Front of a slide-in drive tray: released, it springs out 3 mm, then drags the metal body from its socket. Sizes in mm: x forwards from the body's end face, y from the centreline, z from the body's underside.

- Panel face, when home: x 2.5. Mouth 29.7 × 9.9, centred z 3.4. The front may cover 35 × 12.5, 2 proud.
- Body slots: y 7.8–10.5, z 2.1–6.5, x −6.75 to 0.
- Catch faces in their outer walls: x −5.1 at z 3.6, undercut 15°, drafted 3°, to y 12.1 and z 5.1.
- Grooves underneath: y 3, 1.7 wide, 1.1 deep, from x −10.15.
- Drive's end: x −10.5.
- Springs: bore 2.4, y 6.7, z 3.6, seated at x −5.2, 9.1 long when out.
- Host catches, entering sideways: x −4.4 when home, 2.3 long, tips y 9.4, z −1.3 to −0.2.
- 30 N push or pull, 45 N sideways; 50,000 yearly.

It must snap into closed slots and then carry 30 N, so I mould it in polycarbonate, which bends without cracking.

Two legs, 1.2 × 4.2 mm, pass through the slots. To let the hooks by, each bends in 0.9 mm over 9 mm, about 2% strain. The hook faces match the undercut and draft of the catches, and their roots are rounded 0.25 mm for the blow as the cap jumps out. The legs are 11 mm long, which leaves 0.4 mm to the drive when home.

Since the legs give way sideways, two 1.5 mm guides in the grooves steer the cap in that direction. Ribs 0.9 mm thick stop it on the body's end face. Pegs 2 mm across centre the springs.

A blade 1.15 mm thick runs under the body. Its bevelled nose spreads the host's catches, which drop into notches 2.5 mm long.

The step, 29.3 × 9.5 mm, enters the mouth behind a 0.4 mm chamfer; the 31.1 × 11.2 mm rim covers it.

CAD program (CadQuery, mm):

```python
"""End cap.

x runs forwards from the cap's back face, which stands 0.9 in front of the body's end face when home and 3.9 when out.
Only CATCH_X1 and CAP_X count from the body's far end, 116.5 behind its end face. z is from the body's underside.
The frame is the metal body.
"""

from math import cos, radians, sin, tan
import cadquery as cq

FRAME_Z = 2.2
CATCH_X1 = 111.6
CATCH_DRAFT, CATCH_RAKE = 3, 15  # the catches are undercut, so that a pull draws the hooks in deeper
TRACK_Y, TRACK_W, TRACK_H = 3.0, 1.7, 1.1  # grooves that guide the cap sideways
CAP_X, CAP_W, CAP_H, CAP_R, RIM_T = 120.4, 31.1, 11.2, 2.0, 1.4
STEP_W, STEP_H, STEP_R, STEP_T = 29.3, 9.5, 1.2, 1.6
STEP_LEAD = 0.4  # leads the step into the bay's mouth
CAP_MID = CAP_H / 2 - FRAME_Z
LEG_Y0, LEG_Y1, LEG_Z0, LEG_Z1, LEG_L, LEG_DRAFT, ROOT_R = 9.1, 10.3, 2.2, 6.4, 11, 0.5, 0.4
LEG_Y = (LEG_Y0 + LEG_Y1) / 2
RIB_Y, RIB_T, RIB_H = 4.4, 0.9, 1.2  # the ribs stop the cap on the frame's end
HOOK_Y, HOOK_Z, HOOK_H, HOOK_LAND = 11.3, 3.6, 2.2, 0.5  # the hooks lie flat on their catches
HOOK_R = 0.25  # at the hooks' roots, which take the blow as the cap pops out
HOOK_X = CATCH_X1 - HOOK_Z * tan(radians(CATCH_DRAFT)) / cos(radians(CATCH_RAKE)) - CAP_X
BLADE_T, BLADE_GAP, BLADE_NOSE, BLADE_BEVEL = 1.15, 0.15, 1.4, 30  # latch blade under the frame
GUIDE_W, GUIDE_Z = TRACK_W - 0.2, TRACK_H - 0.2  # two guides on the blade run in the frame's grooves
NOTCH_X, NOTCH_L, NOTCH_Y = -5.3, 2.5, 9.2  # notches for the host's catch
PEG_D, PEG_L = 2.0, 2.5
SPRING_Y = 6.7
SPRING_Z = HOOK_Z


def patch(u0, u1, v0, v1, radius):
    """A rounded rectangle between four edges."""
    return (
        cq.Sketch()
        .push([((u0 + u1) / 2, (v0 + v1) / 2)])
        .rect(u1 - u0, v1 - v0)
        .reset()
        .vertices()
        .fillet(radius)
    )


def raked(x, y):
    """The point at y on the undercut face of a hook or catch, which passes the leg's outer face at x."""
    return x + (y - LEG_Y1) * tan(radians(CATCH_RAKE)), y


# Rim, and the step that enters the bay
parting = cq.Workplane("YZ", origin=(STEP_T, 0, CAP_MID))
rim = (
    parting.placeSketch(patch(-CAP_W / 2, CAP_W / 2, -CAP_H / 2, CAP_H / 2, CAP_R))
    .extrude(RIM_T, taper=1)
    .faces(">X")
    .edges()
    .fillet(0.3)
)
step = (
    parting.placeSketch(patch(-STEP_W / 2, STEP_W / 2, -STEP_H / 2, STEP_H / 2, STEP_R))
    .extrude(-STEP_T, taper=1)
    .faces("<X")
    .edges()
    .chamfer(STEP_LEAD)
)
cap = rim.union(step)

# Legs, and the latch blade with its two guides, rounded at their roots
base = cq.Workplane("YZ", origin=(STEP_LEAD, 0, 0))
leg = base.placeSketch(patch(LEG_Y0, LEG_Y1, LEG_Z0, LEG_Z1, 0.3)).extrude(-STEP_LEAD - LEG_L, taper=LEG_DRAFT)
guide = base.placeSketch(
    patch(TRACK_Y - GUIDE_W / 2, TRACK_Y + GUIDE_W / 2, -BLADE_T, GUIDE_Z, 0.3)
).extrude(-STEP_LEAD - LEG_L, taper=LEG_DRAFT)
blade = base.placeSketch(
    patch(-LEG_Y1, LEG_Y1, -BLADE_GAP - BLADE_T, -BLADE_GAP, 0.3)
).extrude(-STEP_LEAD - LEG_L, taper=LEG_DRAFT)
cap = cap.union(blade)
for part in (guide, leg):
    cap = cap.union(part).union(part.mirror("XZ"))
cap = (
    cap.edges()
    .filter(
        lambda e: abs(e.Center().x) < 0.01
        and abs(e.Center().y) < HOOK_Y
        and LEG_Z0 < e.Center().z < LEG_Z1
    )
    .fillet(ROOT_R)
)
blade_root = (
    cq.Workplane("XZ")
    .moveTo(-ROOT_R, -BLADE_T)
    .lineTo(0, -BLADE_T)
    .lineTo(0, ROOT_R - BLADE_GAP)
    .threePointArc(
        (ROOT_R * (cos(radians(45)) - 1), ROOT_R * (1 - sin(radians(45))) - BLADE_GAP),
        (-ROOT_R, -BLADE_GAP),
    )
    .close()
    .extrude(LEG_Y, both=True)
)
cap = cap.union(blade_root)

# Hooks, stop ribs and spring pegs
tip, root, crest = 0.1 - LEG_L, raked(HOOK_X, LEG_Y1 - 0.1), raked(HOOK_X, HOOK_Y)
heel = HOOK_X + 2 * HOOK_R
lean = cq.Vector(-tan(radians(CATCH_DRAFT)) / cos(radians(CATCH_RAKE)), 0, 1)
setback = HOOK_R / tan(radians((90 - CATCH_RAKE) / 2))  # from the root's corner to the ends of its fillet
hook_profile = (
    cq.Workplane("XY", origin=(cq.Vector(0, 0, HOOK_Z) - lean * (HOOK_H / 2)).toTuple())
    .moveTo(tip, LEG_Y)
    .lineTo(heel, LEG_Y)
    .lineTo(heel, root[1])
    .lineTo(root[0] + setback, root[1])
    .tangentArcPoint(raked(HOOK_X, root[1] + setback * cos(radians(CATCH_RAKE))), relative=False)
    .lineTo(*crest)
    .lineTo(crest[0] - HOOK_LAND, HOOK_Y)
    .lineTo(tip, root[1])
    .close()
)
hook = cq.Workplane(obj=cq.Solid.extrudeLinear(hook_profile.val(), [], lean * HOOK_H))
rib = (
    cq.Workplane("XY", origin=(0, 0, LEG_Z1))
    .polyline([
        (0, LEG_Y), (-2 * RIB_T, LEG_Y), (-2 * RIB_T, LEG_Y0),
        (-RIB_T, LEG_Y0), (-RIB_T, RIB_Y), (0, RIB_Y),
    ])
    .close()
    .extrude(-RIB_H)
    .edges("|Z")
    .edges("<<X[1]")
    .fillet(0.6)
)
peg = cq.Workplane("YZ").center(SPRING_Y, SPRING_Z).circle(PEG_D / 2).extrude(-PEG_L, taper=3)
for part in (hook, rib, peg):
    cap = cap.union(part).union(part.mirror("XZ"))

# The blade's bevelled nose, and a notch in each edge
notch = (
    cq.Workplane("XY")
    .placeSketch(patch(NOTCH_X - NOTCH_L / 2, NOTCH_X + NOTCH_L / 2, NOTCH_Y, HOOK_Y, 0.3))
    .extrude(-2 * BLADE_T)
)
bevel = (
    cq.Workplane("XY")
    .polyline([
        (-LEG_L, LEG_Y1),
        (-LEG_L, LEG_Y1 - BLADE_NOSE),
        (BLADE_NOSE / tan(radians(BLADE_BEVEL)) - LEG_L, LEG_Y1),
    ])
    .close()
    .extrude(-2 * BLADE_T)
)
for part in (notch, bevel):
    cap = cap.cut(part).cut(part.mirror("XZ"))

result = cap
```
